An aileron on a drone swings 20° each way on a pin that runs its whole length. Along the hinge line, from the middle of the inner rib, the three ribs that carry the pin stand at 0, 189.5 and 373.5 mm; each is 2 mm thick with a 2.2 mm hole. The aileron starts at 2.5 mm and has a 2.3 mm bore. Its servo pushes at 28.5 mm with up to 53 N when stalled. The pin goes in from the wing tip before the winglet, whose inner end then lies at 375.5. It is glued with epoxy in the outermost rib only. Rain reaches the hinge. Two per aircraft make 200 a year.

Most of the servo's 53 N reaches the pin at the inner rib, across a gap of 1.5 mm. Even with all of it, a 2 mm wire sees 53 / 3.14 = 17 MPa in shear there, and 53 x 1.5 / 0.785 = 101 MPa in bending, which stainless 304 takes. It also stands the rain without a coating that would fill the bore.

Plain wire, straightened and cut, is all that is needed. At 2 mm it has 0.2 mm of play in the ribs and 0.3 mm in the aileron, so it slides through three holes that are never quite in line.

The length is 377.5 mm. The wire reaches 2 mm past the inner rib and ends flush with the outer face of the last one, 1 mm short of the winglet, which keeps it from working out. Only the glue in that last rib keeps it from working inward, where 2 mm of travel would take it out of the rib. So that end is roughened, and glued before the winglet goes on.

The part in CadQuery (millimetres):

```python
"""Aileron hinge wire. It runs along z from its inner end, which lies 3 mm inboard of the middle of the inner rib."""

import cadquery as cq

RIB_T = 2
OUTER_RIBS = (520, 670, 816.5, 1006, 1190)
HINGE_WIRE = 2
AILERON_AT = (533, 845)
AILERON_WIRE = (OUTER_RIBS[2] - 3 - AILERON_AT[1], OUTER_RIBS[4] + RIB_T / 2 - AILERON_AT[1])
length = AILERON_WIRE[1] - AILERON_WIRE[0]

result = cq.Workplane("XY").circle(HINGE_WIRE / 2).extrude(length)
```
